- Guard under the inlet of a vacuum pump: it keeps loose pieces over 7 mm out of a rotor that turns at 18,000 rpm.
- It lies against the flat underside of the pump's roof, centred under a Ø66 inlet bore.
- The roof is flat from 44 to 64 mm radius; a fixed flange begins at 64 mm. Four M3 threads lie there on a Ø104 circle, at 45° and every 90°.
- The shaft's end spins on the centre line, 6 mm below the roof.
- At least half of the bore's area must stay open. The pump must move at least 150 m³/h.
- It meets air, nitrogen and water vapour, and must shed no particles.
- Quantity: 500 a year.

Hexagonal holes leave more open area than round ones for a given web. They measure 6 mm across flats at 7 mm pitch, so a 7 mm ball cannot pass and the webs are 1 mm wide. The 73 holes give 73 × 31.2 = 2,280 mm², about two thirds of the bore. At low pressure that area passes about 11.6 l/s per cm², or 950 m³/h, far above the pump's own speed.

The disc is Ø114, which covers the screw circle and stays 7 mm inside the flange. It is 1 mm thick, so 5 mm remains to the spinning shaft. Four Ø3.4 holes take the screws.

Stainless 316 withstands the moisture without a coating that could flake. A flat laser-cut part needs no tool at this quantity; it is deburred and passivated so that no loose edge falls into the rotor.

The model, in FreeCAD:

```python
"""Inlet screen."""

import math

import FreeCAD as App
import Part
from FreeCAD import Vector

INLET_BORE = 66
SCREEN_R, SCREEN_T, SCREEN_SCREWS, SCREEN_CELL, SCREEN_PITCH = 57, 1, (52, 4, 45), 6, 7
METRIC = {3: (0.5, 3.4, 5.5, 2.5, 6.5), 4: (0.7, 4.5, 7, 3, 8), 5: (0.8, 5.5, 8.5, 4, 9), 6: (1, 6.6, 10, 5, 11), 8: (1.25, 9, 13, 6, 15)}


def at(angle, u):
    return App.Rotation(Vector(0, 0, 1), angle).multVec(Vector(u, 0, 0))


def pattern(holes):
    radius, count, first = holes
    return [at(first + 360 * k / count, radius) for k in range(count)]


def hexagon(centre):
    corner_r = SCREEN_CELL / 2 / math.cos(math.radians(30))
    corners = [centre + at(30 + 60 * k, corner_r) for k in range(6)]
    outline = Part.makePolygon(corners + corners[:1])
    return Part.Face(outline).extrude(Vector(0, 0, SCREEN_T))


cells = [at(0, SCREEN_PITCH * i) + at(60, SCREEN_PITCH * j) for i in range(-5, 6) for j in range(-5, 6)]
openings = [hexagon(cell) for cell in cells if cell.Length < INLET_BORE / 2 - 2]
openings += [Part.makeCylinder(METRIC[3][1] / 2, SCREEN_T, p) for p in pattern(SCREEN_SCREWS)]
screen = Part.makeCylinder(SCREEN_R, SCREEN_T).cut(openings)

result = screen
Part.show(result)
```
